This rod runs in and out of an oil-filled shock absorber on a small mine rover. Take zero at the top face of the lower rod end, at ride height.

Below zero, the rod end has an M4 thread 7.8 mm deep. Above it, a spring seat threaded M4 fills 0 to 3.5 mm, then a rubber bump ring with a 4 mm bore reaches 6.5. Two O-rings for a 4 mm rod sit in the body from 20.7 to 24 mm, with a 4.05 mm guide above them to 26.5. The piston, threaded M3 and 4.5 mm long, starts at 41.

The body moves 14 mm down the rod and 14.5 mm up it. Grit and damp outside, silicone oil inside; up to 110 N along the rod. Twenty a year.

The O-rings decide this part. Over the full stroke they sweep from 6.7 to 38.5 mm, and any scratch or rust there leaks oil. So the rod is stainless 303, turned, and ground to 4 mm over that length.

The lower M4 thread runs from -7 to 3.5 mm, and one thread takes both rod end and spring seat. Its 3 mm relief ends at 4.9 mm, under the bump ring, so at work no seal crosses a thread or an edge.

Fitting a rod with plain shoulders would cut the seals. Their 1.5 mm cords lie in a 6.6 mm pocket, which closes them to about 6.6 - 2 × 1.5 = 3.6 mm, or 3.5 mm as the cords thicken, and the M4 thread and sharp 4 mm edges at 4.9 and 41 mm are all wider. So the edge at 41 mm has a polished 20° lead-in, 0.9 mm long, down to 3.35 mm. It starts at 40.1 mm, beyond the seals' sweep. The rod goes in from below, oiled, M3 end first, and the piston is screwed on from above, through the open body. Until the bump ring is on and the spring seat backs it, push the rod no more than 15 mm above its place at ride height: at 15.8 mm the sharp edge at 4.9 mm reaches the seals.

At the top the rod steps down to M3 for the piston. The shoulder at 41 mm sets the piston's place, and at full droop the piston meets the guide there. Between the M3 thread and the lead-in, 110 N on 1.75 mm² of shoulder is 63 MPa, which a brass piston bears. A 2.2 mm relief lets the piston screw down flat. That is the weakest section: 110 N on 3.8 mm² is 29 MPa.

Overall length is 52.5 mm, with both ends chamfered 0.3 mm.

The model, in CadQuery:

```python
"""Shock rod. z points up, as in the brief, but starts at the centre of the shock's top ball at ride height: the brief's zero is z = -81."""

import cadquery as cq

BREAK = 0.3  # chamfer of turned ends
BOND_GAP = 0.05
SHOCK_EYE_L = 13
SHOCK_STUD_L = 7
SHOCK_L, BUMP, DROOP = 94, 14, 14.5  # between the centres of the end balls at ride height; travel each way from there
SHOCK_ROD_D = 4
SEAL_POCKET = 6.6
BORE_FLOOR = -55.5
SHOCK_END = -61.5
BUMP_STOP = (SHOCK_ROD_D, 10, 3)  # a rubber ring on the rod takes the last millimetre of bump
SHOCK_GUIDE = (BORE_FLOOR - 1.5, (SEAL_POCKET - BOND_GAP, BORE_FLOOR), (8.6, BORE_FLOOR + 1))
SEAT_LOW, PISTON_LOW = SHOCK_EYE_L - SHOCK_L, SHOCK_GUIDE[2][1] + DROOP
SEAT_TOP = SHOCK_END - BUMP - BUMP_STOP[2] + 1
SHOCK_ROD = (SEAT_LOW - SHOCK_STUD_L, (SHOCK_ROD_D, SEAT_TOP), (3, SEAT_TOP + 1.4), (SHOCK_ROD_D, PISTON_LOW), (2.2, PISTON_LOW + 1.4), (3, PISTON_LOW + 4.5))
ROD_LEAD = (3.35, 0.9)  # small end and length of the 20 degree lead-in that opens the O-rings; polished, with its edges rounded


def spin(corners):
    """Revolves corners (r, z) about the z axis."""
    return cq.Workplane("XZ").polyline(corners).close().revolve(360, (0, 0, 0), (0, 1, 0))


def outline(steps):
    """The corners (r, z) of a stepped shaft, with both ends broken."""
    z, corners = steps[0], []
    for d, end in steps[1:]:
        corners += [(d / 2, z), (d / 2, end)]
        z = end
    (r0, z0), (r1, z1) = corners[0], corners[-1]
    return [(r0 - BREAK, z0), (r0, z0 + BREAK), *corners[1:-1], (r1, z1 - BREAK), (r1 - BREAK, z1)]


def turned(steps):
    corners = outline(steps)
    return spin([(0, corners[0][1]), *corners, (0, corners[-1][1])])


lead_d, lead = ROD_LEAD
lead_in = spin([(lead_d / 2, PISTON_LOW), (SHOCK_ROD_D / 2, PISTON_LOW - lead), (SHOCK_ROD_D, PISTON_LOW - lead), (SHOCK_ROD_D, PISTON_LOW)])

result = turned(SHOCK_ROD).cut(lead_in)
```
